Inside a pool cleaner a felt filter bag stands open side down on a removable lid. It has two long lobes, and something has to hold each lobe up when the pump is off. Measure from the bottom of two blind sockets in the lid, which are 20 mm deep, 292 mm apart and bored to suit. Inside, the lobe is 315 mm long, 41 mm wide and 149.5 mm high, with a round top. Wet dirt of up to 0.5 kg is spread over both lobes. The owner pulls the bag off and on by hand to wash it, so nothing may catch the felt. The support stays in chlorinated or salt water all season. 12,000 a year.

A single hoop does the job with nothing for the felt to catch on: two legs in the sockets and a straight top. It is bent from 4 mm wire in 316 stainless steel, which resists chlorine and salt better than plain stainless.

The top's upper side comes to 149.4 mm, just under the felt, so the bag itself keeps the hoop down in its sockets and no fastening is needed. Corners have a 16 mm radius, four times the wire, which is easy to bend and gentle on the cloth.

If one hoop carries half the dirt, 2.5 N in the middle of 292 mm, it sags by about 0.5 mm (2.5 × 292³ / (48 × 193,000 × 12.6)). The feet are chamfered by 0.4 mm to find their sockets.

The part in FreeCAD (millimetres):

```python
"""Bag wire."""

import FreeCAD as App
import Part
from FreeCAD import Vector

CHASSIS_Z = 14
LIP_Y = 117.5
LOBE_Y = 97
LOBE_Z = 144
LOBE_R = LIP_Y - LOBE_Y
WIRE_D, WIRE_X, WIRE_R, WIRE_Z = 4, 146, 16, CHASSIS_Z + 1

top = LOBE_Z + LOBE_R - WIRE_D / 2 - WIRE_Z - 0.1
leg_h = top - WIRE_R
bend_centre = Vector(-WIRE_X + WIRE_R, 0, leg_h)

section = Part.Face(Part.Wire(Part.makeCircle(WIRE_D / 2, Vector(-WIRE_X, 0, 0))))
leg = section.extrude(Vector(0, 0, leg_h))

bend_start = section.translated(Vector(0, 0, leg_h))
bend = bend_start.revolve(bend_centre, Vector(0, 1, 0), 90)

bar_start = bend_start.rotated(bend_centre, Vector(0, 1, 0), 90)
bar = bar_start.extrude(Vector(2 * (WIRE_X - WIRE_R), 0, 0))

other_side = [s.mirror(Vector(0, 0, 0), Vector(1, 0, 0)) for s in (leg, bend)]
wire = leg.fuse([bend, bar] + other_side).removeSplitter()

ends = [e for e in wire.Edges if e.CenterOfMass.z < 0.01]
wire = wire.makeChamfer(0.4, ends)

result = wire
Part.show(result)
```
